A palletizing arm rides on a lift whose upright mast, a steel tube 300 mm wide and 100 mm deep, must stand on a flat steel bed; 100 of the connecting pieces are needed a year. Measured from the middle of the mast's front face, with y to the rear, the bed has M12 threads at x = ±95 and ±155 mm, y = -24 and 130 mm; it reaches to x = ±180 and y = 169 mm, and an opening in it ends at y = -71 mm. The arm brings a tilting moment of up to 1,700 N m fore and aft, the mast must stand square, and two rubber buffers, 40 mm across with M8 studs 10 mm long, stand at x = ±42, y = -27 mm and carry the lowered lift, 2.2 kN in all.

The piece has to turn a tilting moment into screw tension without bending, and give the mast a flat seat. I use S235 plate, which welds to the tube, laser-cut from 15 mm. Welding warps it, so 0.5 mm is ground off the underside afterwards, which leaves 14.5 mm.

With the two screw rows 154 mm apart, each of four screws pulls 1,700 / 0.154 / 4 = 2.8 kN. That force acts up to 30 mm from the tube's face on a strip about 60 mm wide, which gives some 39 MPa.

The plate measures 350 x 212 mm. Its front edge, at y = -64, stays 7 mm clear of the bed's opening and still lies under the whole of both buffers. Eight 13.5 mm holes pass the screws. The buffers' M8 threads are cut straight into the plate, which is deeper than their studs.

The part in build123d (millimetres):

```python
"""Mast foot. The underside is z = 0; the middle of the mast's front face, from which the brief measures, lies at x = 0, y = MAST_Y = 101."""

from build123d import *

ARM_Y = -30
BED_W = 360
LAND = 0.5  # what is ground off the seats of the lift, after welding
COLUMN = 160
CARRIAGE_T = 12
GUIDE_H = 40
MAST_D = 100
MAST_FOOT_T = 15
CARRIAGE_Y = ARM_Y + COLUMN / 2
MAST_Y = CARRIAGE_Y + CARRIAGE_T + GUIDE_H - 2 * LAND
MAST_SCREWS = [(x, y) for x in (-155, -95, 95, 155) for y in (MAST_Y - 24, MAST_Y + MAST_D + 30)]
BUFFERS = [(x, CARRIAGE_Y + 2 * CARRIAGE_T) for x in (-42, 42)]
CLEAR = {3: 3.4, 4: 4.5, 5: 5.5, 6: 6.6, 8: 9, 10: 11, 12: 13.5}
DOWN = (Align.CENTER, Align.CENTER, Align.MAX)


def bore(diameter, depth, points=((0, 0),), z=0):
    """Holes from height z downward."""
    with Locations([(x, y, z) for x, y in points]):
        Cylinder(diameter / 2, depth, align=DOWN, mode=Mode.SUBTRACT)


def plate(width, length, thickness, corner, centre=(0, 0), z=0, mode=Mode.ADD):
    """A rectangle with round corners from height z upward."""
    with BuildSketch() as sketch:
        RectangleRounded(width, length, corner)
    extrude(Pos(*centre, z) * sketch.sketch, thickness, mode=mode)


with BuildPart() as foot:
    plate(BED_W - 10, 212, MAST_FOOT_T - LAND, 8, (0, MAST_Y + 42))
    bore(CLEAR[12], MAST_FOOT_T, MAST_SCREWS, MAST_FOOT_T)
    bore(8, MAST_FOOT_T, BUFFERS, MAST_FOOT_T)

result = foot.part
```
